The bore of a breaker's control valve, 48 mm in diameter, needs closing at its rear end, 400 times a year. The closure has the last 20 mm of the bore to itself, and a flat steel block bolted over the mouth backs its whole rear face. Inside is hydraulic oil at up to 170 bar and 80 C. The valve's 18 mm stem lands on the middle of the front face at every blow. A mechanic must be able to draw the closure out by hand once the block is off.

Oil pushes outward with 17 MPa on 1,810 mm2, or 31 kN. The block behind takes all of that, so a loose disc will do, with no thread or ring to hold it. I make it 20 mm thick and 47.92 mm in diameter, a sliding fit.

One O-ring seals it, in a groove 4 mm wide and 2.4 mm deep that squeezes a 3 mm cord by a fifth. The ring must be of 90 Shore: the disc can leave a gap of 0.08 mm on one side, and 170 bar can push the common 70 Shore rubber into it. A 1 mm chamfer leads the disc into the bore.

For removal, the rear face has an M8 thread 10 mm deep, so any M8 screw serves as a handle. Its drilling stops 4 mm short of the front face, and no oil can pass.

The stem's constant landing calls for a tough face. The plug is therefore turned from 42CrMo4 bar at 30 HRC, and blackened.

The part in CadQuery (millimetres):

```python
"""Valve plug."""

from math import radians, tan
import cadquery as cq

POINT = tan(radians(31))
SEAT_PLAY = 0.08
O_DEPTH = 2.4
O_WIDTH = 4
VALVE_BORE = 48
VALVE_PLUG_L = 20
VALVE_PLUG_O_X = 7
PULLER_D, PULLER_PITCH, PULLER_TAPPED, PULLER_DRILLED = 8, 1.25, 10, 14
VALVE_PLUG = [(0, VALVE_BORE - 2), (1, VALVE_BORE - SEAT_PLAY), (VALVE_PLUG_L, VALVE_BORE - SEAT_PLAY)]


def turn(outline):
    """Revolves an outline about the x axis."""
    corners = [(outline[0][0], 0), *[(x, d / 2) for x, d in outline], (outline[-1][0], 0)]
    return cq.Workplane("XY").polyline(corners).close().revolve(360, (0, 0, 0), (1, 0, 0))


def groove(x, width, floor_d):
    """A ring that cuts a groove into the outside of a piece that lies along x."""
    return (
        cq.Workplane("YZ", origin=(x, 0, 0))
        .circle(VALVE_BORE / 2)
        .circle(floor_d / 2)
        .extrude(width)
    )


def puller_thread(x):
    drill_d = PULLER_D - PULLER_PITCH
    return turn([
        (x, PULLER_D),
        (x - PULLER_TAPPED, PULLER_D),
        (x - PULLER_TAPPED, drill_d),
        (x - PULLER_DRILLED, drill_d),
        (x - PULLER_DRILLED - drill_d / 2 * POINT, 0),
    ][:-1]).union(
        turn([(x - PULLER_DRILLED - drill_d / 2 * POINT, 0), (x - PULLER_DRILLED, drill_d)][1:])
    ) if False else (
        cq.Workplane("XY")
        .moveTo(x, 0)
        .lineTo(x, PULLER_D / 2)
        .lineTo(x - PULLER_TAPPED, PULLER_D / 2)
        .lineTo(x - PULLER_TAPPED, drill_d / 2)
        .lineTo(x - PULLER_DRILLED, drill_d / 2)
        .lineTo(x - PULLER_DRILLED - drill_d / 2 * POINT, 0)
        .close()
        .revolve(360, (0, 0, 0), (1, 0, 0))
    )


result = (
    turn(VALVE_PLUG)
    .cut(groove(VALVE_PLUG_O_X, O_WIDTH, VALVE_BORE - 2 * O_DEPTH))
    .cut(puller_thread(VALVE_PLUG_L))
)
```
